The owner of a robotic mower sets its cutting height with this hand control, under a lid. z = 0 is the console; angles run from the rearward direction, counter-clockwise seen from above.

- Travel 315°, with eight positions 45° apart. At one of them the pointer stands at 22.5° and the stem's flats run fore and aft, the 3.5 mm one at 270°.
- Stem: 10.5 mm round with flats 3.5 and 4.5 mm from the axis, z = 4 to 13; a 3.5 mm screw goes into its end.
- The control carries the cutter's 11 N on a washer, 20 × 28 mm, with its top at z = 4.
- A sprung 4 mm ball at radius 30, at 90°, rises to z = 4.2 and can sink 1.5 mm.
- A fixed stop at 180°, radius 37.5 to 41.5, is 40° wide and 6 mm high.
- Room: radius 46.5, inside the scale; height 21 mm, and 26 mm within radius 40.
- It must stand 3 N m from a wet hand. 60,000 a year, in a signal colour.

It lies under a lid, so ABS does, coloured in the mass.

A wet hand needs something to hold: three scoops in the top leave a three-armed grip on a body of 45 mm radius, nearly as wide as the room allows. At the arms' ends, about 40 mm out, 3 N m is 75 N at the fingers. The body is a shell with 2.4 mm walls.

Each neighbour gets its own ring or lug inside. A ring of about 11 to 13 mm radius runs on the washer and carries the cutter. A second at 30 mm has eight V-notches, 1.9 mm deep, for the ball. A lug 3 mm thick under the pointer meets the fixed stop at either end of the travel, with 3 N m / 39.5 mm = 76 N; it joins the outer wall, which supports it.

The socket copies the two unlike flats, turned by 22.5° to the pointer, so the dial goes on in one position only. The screw sits in a counterbore below a shallow recess for a label.

CAD program (FreeCAD, mm):

```python
"""Knob, drawn with its pointer along x. The console is at z = 202 here."""

import math
import FreeCAD as App
import Part
from FreeCAD import Vector

STEM_D, STEM_FLATS, COLLAR_Z, THRUST_WASHER = 20, (3.5, 4.5), (194, 205), (28, 1)  # unlike flats: the knob goes on one way
HUB_Z = COLLAR_Z[1] + THRUST_WASHER[1]
KNOB_R, KNOB_Z, KNOB_STEP, KNOB_POINTS = 45, (204, 215, 223), 45, 22.5
KNOB_PAD = (0.9, 19)
DETENT_R, DETENT_AT, KNOB_STOP_R = 30, 90, 39
CLEAR = {2.2: 2.6, 2.9: 3.4, 3.5: 4, 3.9: 4.5}


def oblong(x0, x1, y0, y1, r=0):
    return [(x0, y0, r), (x1, y0, r), (x1, y1, r), (x0, y1, r)]


def polar(r, degrees):
    return (r * math.cos(math.radians(degrees)), r * math.sin(math.radians(degrees)))


def turned(shape, degrees):
    """A copy turned about z."""
    return shape.rotated(Vector(0, 0, 0), Vector(0, 0, 1), degrees)


def inset(points, d):
    """The counter-clockwise outline moved inward by d; corner radii follow."""
    out = []
    for k, (x, y, r) in enumerate(points):
        before, after = points[k - 1], points[(k + 1) % len(points)]
        a = Vector(x - before[0], y - before[1], 0).normalize()
        b = Vector(after[0] - x, after[1] - y, 0).normalize()
        q = Vector(x, y, 0) + Vector(-a.y - b.y, a.x + b.x, 0) * (d / (1 + a.dot(b)))
        out.append((q.x, q.y, max(r - math.copysign(1, a.cross(b).z) * d, 0.3) if r else 0))
    return out


def plan(points, z=0, d=0):
    """The wire of a polygon with rounded corners, d smaller all round, at the height z."""
    points, corners = inset(points, d), []
    for k, (x, y, r) in enumerate(points):
        here = Vector(x, y, z)
        if not r:
            corners.append((here,))
            continue
        before, after = points[k - 1], points[(k + 1) % len(points)]
        a = Vector(before[0] - x, before[1] - y, 0).normalize()
        b = Vector(after[0] - x, after[1] - y, 0).normalize()
        half = math.acos(a.dot(b)) / 2
        run = r / math.tan(half)
        middle = here + (a + b).normalize() * (r / math.sin(half) - r)
        corners.append((here + a * run, middle, here + b * run))
    edges = []
    for c, following in zip(corners, corners[1:] + corners[:1]):
        if len(c) == 3:
            edges.append(Part.Arc(*c).toShape())
        edges.append(Part.LineSegment(c[-1], following[0]).toShape())
    return Part.Wire(edges)


def taper(points, z0, z1, degrees=1, d=0):
    """A ruled loft: the outline at z0, and at z1, where the draft has made it smaller."""
    draft = abs(z1 - z0) * math.tan(math.radians(degrees))
    return Part.makeLoft([plan(points, z0, d), plan(points, z1, d + draft)], True, True)


def peg(at, d, z0, z1, degrees=0.6):
    """A round boss or core pin: d across at z0, smaller by its draft at z1."""
    base, axis, height = Vector(at[0], at[1], z0), Vector(0, 0, math.copysign(1, z1 - z0)), abs(z1 - z0)
    if not degrees:
        return Part.makeCylinder(d / 2, height, base, axis)
    return Part.makeCone(d / 2, d / 2 - height * math.tan(math.radians(degrees)), height, base, axis)


def lathe(profile):
    """A half section (r, z) revolved about z."""
    points = [Vector(r, 0, z) for r, z in profile]
    face = Part.Face(Part.makePolygon(points + points[:1]))
    return face.revolve(Vector(0, 0, 0), Vector(0, 0, 1), 360)


def common(a, b):
    return max(a.common(b).Solids, key=lambda s: s.Volume)


def centred(at, size, r=0):
    return oblong(at[0] - size[0] / 2, at[0] + size[0] / 2, at[1] - size[1] / 2, at[1] + size[1] / 2, r)


def knob_body(w):
    """A chamfered disc with a three-armed grip; its own x points at the scale."""
    z0, z1, z2 = KNOB_Z
    body = lathe([(0, z0 - bool(w)), (KNOB_R - w, z0 - bool(w)), (KNOB_R - 0.4 - w, z1 - 2.5 - w * 0.3), (KNOB_R - 6 - w * 0.6, z2 - w), (0, z2 - w)])
    grip = peg((-47, 0), 70 + 2 * w, z2 + 1 - w * 0.4, z1 + 1 - w, 16)
    return body.cut([turned(grip, 120 * k) for k in range(3)]).removeSplitter()


def inlay_outline():
    """The pointer's arm is the longest, so it fits its recess one way."""
    return [polar(r, 120 * k + a) + (corner,) for k, arm in enumerate((28, 24, 24)) for r, a, corner in ((arm, -240 / arm, 1.6), (arm, 240 / arm, 1.6), (8.6, 60, 12))]


def stem_key(d, z0, z1, degrees):
    """The end of the stem, d larger all round."""
    # the cone's seam is turned to a flat
    core = turned(peg((0, 0), 10.5 + 2 * d, z0, z1, degrees), 90)
    return common(core, taper(oblong(-7, 7, -STEM_FLATS[0], STEM_FLATS[1]), z0, z1, degrees, -d))


z0, z1, z2 = KNOB_Z
knob = knob_body(0)
# the cone's seam is turned away from the pad
rim = turned(peg((0, 0), 2 * (KNOB_R + KNOB_PAD[0]), z0, z1 - 2, 3), 180)
pad = common(rim, taper(centred((KNOB_R, 0), (6, KNOB_PAD[1])), z0, z1, 3))
knob = knob.fuse([turned(pad, 120 * k) for k in range(3)]).removeSplitter()
knob = knob.cut(knob_body(2.4)).removeSplitter()

# hub, the ring that carries the cutter on the thrust washer, detent ring with eight notches and the lug that ends its turn
inside = knob_body(1)
knob = knob.fuse(peg((0, 0), 16, z2 - 2, HUB_Z)).removeSplitter()
washer_ring = lathe([(STEM_D / 2 + 0.7, HUB_Z), (STEM_D / 2 + 2.7, HUB_Z), (STEM_D / 2 + 2.9, z2), (STEM_D / 2 + 0.5, z2)])
knob = knob.fuse(common(washer_ring, inside)).removeSplitter()
detent_ring = lathe([(DETENT_R - 1.5, z0 + 1), (DETENT_R + 1.5, z0 + 1), (DETENT_R + 1.8, z2), (DETENT_R - 1.8, z2)])
knob = knob.fuse(common(detent_ring, inside)).removeSplitter()
notch_points = [Vector(DETENT_R - 2.5, y, z) for y, z in ((-2.3, z0 + 0.8), (2.3, z0 + 0.8), (0, z0 + 2.9), (-2.3, z0 + 0.8))]
notch = Part.Face(Part.makePolygon(notch_points)).extrude(Vector(5, 0, 0))
knob = knob.cut([turned(notch, DETENT_AT - KNOB_POINTS + KNOB_STEP * k) for k in range(8)]).removeSplitter()
lug = taper(oblong(KNOB_STOP_R - 3, KNOB_R - 1.5, -1.5, 1.5), z2, z0, 0.5, -0.15)
knob = knob.fuse(common(lug, inside)).removeSplitter()

knob = knob.cut(turned(stem_key(0.15, HUB_Z - 1, z1, 0.6), -KNOB_POINTS)).removeSplitter()
knob = knob.cut([peg((0, 0), CLEAR[3.5], z0, z2, 0), peg((0, 0), 8, z2, z1 + 2.5, 1)]).removeSplitter()
inlay = Part.Face(plan(inlay_outline(), z2, -0.2)).extrude(Vector(0, 0, -0.5))
knob = knob.cut(inlay).removeSplitter()

result = knob
Part.show(result)
```
